Behind each hip of a walking robot a motor drive ends in an open plug and a thin plastic end cap. Cover them, so that hands and clothes stay off the plug. The drive runs warm.

Datum: the drive's axis, on the end cap's outer face; z points away from the drive, x along the plug.
- Motor housing: 90 mm across, ends at z = −18.5 with a 3 mm chamfer.
- End cap: 70 mm across, up to z = 0.
- Three M2.5 screws at (29, 0), (−14.5, 25.1) and (−14.5, −25.1) hold the end cap, and may hold your part too.
- Plug: 20 mm wide, centred on y = −22.6, reaches x = 26 and z = 2.3. Its 4 mm lead leaves along x and must stay pluggable with the cover off.

The hip swings at up to 500°/s. Make it for 2,000 pieces a year.

A live plug and a driver board lie under this cover, so I choose flame-retardant PC-ABS, moulded black and left unpainted.

The shape is a drum with a 2 mm wall. It tapers from 97 mm at the rim to 94 at the closed end, which lets it leave the mould, and has a 7 mm radius there. The rim reaches 3.5 mm over the housing's edge with 1.4 mm of air round it. The end stands at z = 10.5, well over the plug.

The end cap's own three screws hold the drum, in longer form. Three bosses stand on the end cap, and the heads seat 3.6 mm above it, sunk below the drum's end.

The lead leaves by a slot in the flank, centred on y = −22.6, from the rim up to z = 1. At its top it is 6 mm wide, which leaves 1 mm on each side of the lead and keeps fingers out. A window 22 mm wide at the plug's tail, cut through the end face as well, would lay the plug's last 8 mm bare and let a finger in.

The slot is open at the rim, so the drum slides on over the plugged lead. The mould's core forms the slot and leaves by the rim, without a slide; for its draft the slot widens to 6.5 mm there.

The part in OpenSCAD (millimetres):

```openscad
// Hip yaw drum. Drawn from the drive's output face: the brief's point (x, y, z) lies here at (-y, -x, -90 - z), so the closed end points to -z.

$fn = 96;
eps = 0.01;

WALL = 2;
DRAFT = 0.02;  // growth of a moulded boss's diameter along it
CLEAR = 2.9;  // M2.5 screw
HEAD = 4.5;

// the hip drive; depths count back from its output face at z = 0
od = 104;
end = 90;
board_pcd = 58;
BOSS_ANGLES = [30, 150, 270];
CODE_RING = 24;

// bus connector: section, lengths, set-back on the board
port_width = 20;
port_socket = 17;
port_plug = 24;
port_entry = 8;
port_back = 7;

DRUM_RISE = 10.5;  // a drum's end stands so far over the drive's end cap
DRUM_FLOOR = 3.6;  // and its screws' heads so far
DRUM_SLOT = 6;  // the lead's slot is so wide at its top
DRUM_SLOT_TOP = 1;  // which stands so far over the drive's end cap

rim = 68;
rim_d = 97;
floor_d = 94;
floor_r = 7;
drum_floor = end + DRUM_RISE;

function unit(v) = v / norm(v);

// Points of the arc that rounds corner p between its neighbours a and b
function corner(a, p, b, r, n = 24) =
    let (
        u = unit(a - p),
        v = unit(b - p),
        half = acos(u * v) / 2,
        centre = p + unit(u + v) * r / sin(half),
        start = p + u * r / tan(half) - centre,
        from = atan2(start[1], start[0]),
        turn = -sign(cross(u, v)) * (180 - 2 * half)
    )
    [for (k = [0 : n]) centre + r * [cos(from + turn * k / n), sin(from + turn * k / n)]];

// A polygon of corners [u, v] or [u, v, radius of the corner]
function outline(points) =
    let (n = len(points), tips = [for (p = points) [p[0], p[1]]])
    [for (k = [0 : n - 1])
        each len(points[k]) > 2
            ? corner(tips[(k + n - 1) % n], tips[k], tips[(k + 1) % n], points[k][2])
            : [tips[k]]];

module body(wall) {
    rotate_extrude($fn = 240)
        polygon(outline([
            [0, wall - rim],
            [rim_d / 2 - wall, wall - rim],
            [floor_d / 2 - wall, wall - drum_floor, floor_r - wall],
            [0, wall - drum_floor]
        ]));
}

// Stands its children on the end cap's screws, with their z toward the closed end
module drum_feet() {
    for (a = BOSS_ANGLES)
        rotate([0, 0, a])
            translate([board_pcd / 2, 0, -end])
                mirror([0, 0, 1])
                    children();
}

// The boss round a screw's well
module screw_boss(length = DRUM_RISE) {
    cylinder(d1 = HEAD + 4, d2 = HEAD + 4 + DRAFT * length, h = length);
}

// The sunk hole in a boss: a screw goes in from the closed end
module well(floor = DRUM_FLOOR, length = DRUM_RISE) {
    translate([0, 0, -eps])
        cylinder(d1 = CLEAR - DRAFT * eps, d2 = CLEAR + DRAFT * (floor + eps), h = floor + 2 * eps);
    translate([0, 0, floor])
        cylinder(d1 = HEAD + 0.7, d2 = HEAD + 0.7 + DRAFT * length, h = length);
}

// The lead leaves by a slot that is open at the rim
module slot() {
    low = 1 - rim;
    top = -end - DRUM_SLOT_TOP;
    half = DRUM_SLOT / 2;
    foot = (DRUM_SLOT + DRAFT * (low - top)) / 2;  // widens toward the rim, where the core leaves
    start = port_socket + port_plug - port_entry;
    translate([(CODE_RING + port_width) / 2 + 0.6, port_back - start, 0])
        rotate([90, 0, 0])
            linear_extrude(od - start)
                polygon(outline([[-foot, low], [foot, low], [half, top, 2], [-half, top, 2]]));
}

// The black drum over a hip drive's tail, its board and its plug. The end cap's screws hold it.
difference() {
    body(0);
    difference() {
        body(WALL);
        drum_feet() screw_boss();
    }
    slot();
    drum_feet() well();
}
```
